Front half of a sheet-steel tower that carries three 10 kV line bushings above a kiosk roof. Datum: x from the tower's middle toward the eave, y from its front face, z from the foundation.

- The back half meets it at y = 300, with its sides' outer faces at x = ±500.
- The roof's top is at z = 2871.8 at x = 0 and falls 3° toward +x. A rafter lies under the front face.
- An upstand on the roof has its outside at x = ±495 and y = 5, with M10 threads at x = ±250, z = 2928.
- The cap's underside is at z = 4266 out to x = ±120, then falls 10° each way.
- An access door, 720 x 990, is centred at z = 3555. Its rim shuts on a foam seal 15 wide, which is glued to this face, flush with the door's edges. Its lock tongues reach x = -353 behind the face.
- Line pull presses the face down with 4.2 kN.
- Rain that enters must drain.

60 a year.

The face and half of each side come from one 2 mm DC01 blank with two bends. The folded sides stiffen the face and put the welds at mid-depth, away from the door.

The door opening is 680 x 950. That is 5 mm inside the seal all round, and it leaves 13 mm of edge for the lock tongues to grip. Beside it stand two strips 160 mm wide; 4.2 kN over 2 x 160 x 2 mm is under 7 MPa.

The top follows the cap. The foot follows the roof's slope and stands on it over the rafter, while the sides stop 3 mm short so that water runs out.

The screw holes are 14 mm for M10, which forgives 2 mm of the 3 mm of play round the upstand. They sit 250 mm from the corners, where the sheet can still spring in as the screws are drawn up.

The model, in build123d:

```python
"""Right tower front."""

from math import cos, radians, sin, tan
from build123d import *

SHEET, PLATE = 2, 4
WALL_X = 2440
PANEL_D = 30  # depth of a wall cassette
TUBE, TUBE_WALL = 50, 2  # posts, beams and rafters, with corners of twice the wall
OUTER_X = WALL_X - PANEL_D - TUBE / 2
EAVE_BEAM_Z, SLOPE = 2827, 3
TOWER_X, TOWER_W, TOWER_TOP = 1590, 1000, 4270
TOWER_D = 600
CROWN_W = 240
CAP_SLOPE = 10
COLLAR_SCREW_Z = 2928
COLLAR_SCREWS = (-250, 250)
WEEP_GAP = 3
HATCH_W = 720
HATCH_H = 990
HATCH_Z = 3555
HATCH_LAP = 20
ADD, CUT, KEEP = Mode.ADD, Mode.SUBTRACT, Mode.INTERSECT
RIGHT = (1, 0, 0)
BACK = (0, 1, 0)
UP = (0, 0, 1)
WAYS = {"x": RIGHT, "y": BACK, "z": UP}
SIDES = (-1, 1)
FAR = 6000


def roof_z(x):
    """The underside of the roof, which lies on the outer corner of each beam."""
    return EAVE_BEAM_Z + (OUTER_X + TUBE / 2 - 2 * TUBE_WALL - abs(x)) * tan(radians(SLOPE))


def across(axis, at):
    """The sketch plane square to an axis. Its coordinates are y, z or x, z or x, y."""
    return {"x": Plane.YZ.offset(at), "y": Plane.XZ.offset(-at), "z": Plane.XY.offset(at)}[axis]


def outline(points, plane):
    """A closed sketch through points (u, v), or (u, v, radius) for a round corner."""
    corners = []
    for before, here, after in zip([points[-1], *points], points, [*points[1:], points[0]]):
        p = Vector(here[:2])
        if len(here) == 2 or not here[2]:
            corners.append([p])
            continue
        a, b = (Vector(before[:2]) - p).normalized(), (Vector(after[:2]) - p).normalized()
        half = radians(a.get_angle(b)) / 2
        corners.append([p + a * (here[2] / tan(half)), p + (a + b).normalized() * (here[2] / sin(half) - here[2]), p + b * (here[2] / tan(half))])
    with BuildSketch(plane) as sketch:
        with BuildLine():
            for corner, following in zip(corners, [*corners[1:], corners[0]]):
                if len(corner) == 3:
                    ThreePointArc(*corner)
                if (following[0] - corner[-1]).length > 1e-6:
                    Line(corner[-1], following[0])
        make_face()
    return sketch.sketch


def span(u0, u1, v0, v1, r=0):
    return [(u0, v0, r), (u1, v0, r), (u1, v1, r), (u0, v1, r)]


def rect(w, h, at=(0, 0), r=0):
    return span(at[0] - w / 2, at[0] + w / 2, at[1] - h / 2, at[1] + h / 2, r)


def both_ways(half):
    """Points, followed by their mirror images about u = 0."""
    return [*half, *((-p[0], *p[1:]) for p in reversed(half))]


def band(line, t, r):
    """The outline of a strip t thick about its middle line. Corners have the inside radius r, or their own third number."""
    points, sides = [Vector(p[:2]) for p in line], {1: [], -1: []}
    ways = [(b - a).normalized() for a, b in zip(points, points[1:])]
    for given, p, a, b in zip(line, points, [ways[0], *ways], [*ways, ways[-1]]):
        shift, turn = Vector(-a.Y - b.Y, a.X + b.X) * (t / 2 / (1 + a.dot(b))), a.cross(b).Z
        inside = given[2] if len(given) > 2 else r
        for side, found in sides.items():
            q = p + shift * side
            found.append((q.X, q.Y, 0 if abs(turn) < 1e-9 else inside if turn * side > 0 else inside + t))
    return sides[-1] + sides[1][::-1]


def prism(axis, points, start, end, mode=ADD):
    """Extrudes an outline along an axis."""
    extrude(outline(points, across(axis, min(start, end))), amount=abs(end - start), dir=WAYS[axis], mode=mode)


def folded(axis, line, t, start, end, r=None):
    """Sheet bent to a middle line. The inside radius is one thickness unless it is given."""
    prism(axis, band(line, t, r or t), start, end)


def trim(axis, points):
    prism(axis, points, -FAR, FAR, KEEP)


def window(axis, points):
    prism(axis, points, -FAR, FAR, CUT)


def rounds(axis, centres, d, start, end, mode=ADD):
    with BuildSketch(across(axis, min(start, end))) as sketch:
        with Locations(*centres):
            Circle(d / 2)
    extrude(sketch.sketch, amount=abs(end - start), dir=WAYS[axis], mode=mode)


def holes(axis, centres, d, start=-FAR, end=FAR):
    rounds(axis, centres, d, start, end, CUT)


def cap_line(below, end):
    """Half the cap's section, so far below its top."""
    knee = (CROWN_W / 2 - below * tan(radians(CAP_SLOPE / 2)), TOWER_TOP - below)
    return [(end, knee[1] - (end - knee[0]) * tan(radians(CAP_SLOPE))), knee]


HATCH = rect(HATCH_W - 2 * HATCH_LAP, HATCH_H - 2 * HATCH_LAP, (0, HATCH_Z), 10)
eave = 1
opening = HATCH

x, (shoulder, knee) = (TOWER_W - SHEET) / 2, cap_line(PLATE, TOWER_W / 2)
roof, toe = lambda u: roof_z(TOWER_X + eave * u) + SHEET / cos(radians(SLOPE)), TOWER_W / 2 - 10
foot = [p for s in SIDES for p in [(s * toe, roof(s * toe)), *((s * u, roof(s * x) + WEEP_GAP) for u in (toe, TOWER_W))][::s]]
with BuildPart() as part:
    folded("z", both_ways([(x, TOWER_D / 2), (x, SHEET / 2)]), SHEET, EAVE_BEAM_Z, shoulder[1])
    prism("y", both_ways([(TOWER_W / 2 - 2 * SHEET, shoulder[1]), cap_line(PLATE, TOWER_W / 2 - 2 * SHEET)[0], (*knee, PLATE)]), 0, SHEET)
    trim("y", [*foot, (TOWER_W, FAR), (-TOWER_W, FAR)])
    holes("y", [(u, COLLAR_SCREW_Z) for u in COLLAR_SCREWS], 14)
    if opening:
        window("y", opening)

result = part.part
```
